Inside a valve actuator, a stack of disc springs presses on the valve stem through this part. The stem ends in an 8 mm shoulder, the datum, with an M6 stud above it that is 7.5 mm long and threaded from 2 mm up. The springs are 20 mm outside and 10.2 mm inside, and their lowest disc rests on its outer rim, 2 mm above the shoulder. The stack is 9.7 mm long and shortens by up to 2.7 mm, under a flat roof. The springs sit in a bore of 20.4 mm, whose chamfered mouth is 2 mm above the shoulder. Below that it is at least 21 mm wide, and this part rises from there into the narrower bore as the stack shortens. At rest the stack presses this part with 300 N onto a ring, 8 mm inside, that lies level with the shoulder. At most, 750 N goes into the stem. The place is damp. Ten are needed a year.

The spring's force arrives at the rim and leaves at the stem, so the part is a disc with a hub, turned in one chucking from stainless bar, which suits the damp.

The disc is 20.2 mm across, 0.1 mm a side inside the bore, and supports the whole spring rim. From rim to hub is an arm of 4.9 mm. As a plain cantilever round the hub, 750 N bends the 2 mm disc with about 175 MPa, below the steel's yield of some 240 MPa. At 1.5 mm the sum would be over 300 MPa.

The hub is 10 mm across and centres the lower discs with 0.1 mm a side; the bore keeps the upper ones within 0.2 mm a side. It rises 5.5 mm, which gives the M6 thread its full use and still clears the roof by 1.5 mm when the stack is shortest.

The part in CadQuery (millimetres):

```python
"""Spring plate. Screwed onto the stem with thread locker; at rest the disc springs press it against the ring below."""

import cadquery as cq

EDGE = 0.3  # broken edges
SLIP = 0.1  # off a spigot that locates
STEM_M = 6
STACK_D = 20
STACK_BORE = 10.2
SPRING_PLATE_T, SPRING_PLATE_HUB = 2, 5.5


hub = STACK_BORE - 2 * SLIP
plate = (
    cq.Workplane("XY")
    .circle(STACK_D / 2 + SLIP)
    .extrude(SPRING_PLATE_T)
    .faces("<Z")
    .edges()
    .chamfer(EDGE)
    .faces(">Z")
    .workplane()
    .circle(hub / 2)
    .extrude(SPRING_PLATE_HUB)
    .faces(">Z")
    .edges()
    .chamfer(EDGE)
    .faces(">Z")
    .workplane()
    .hole(STEM_M)
)

result = plate
```
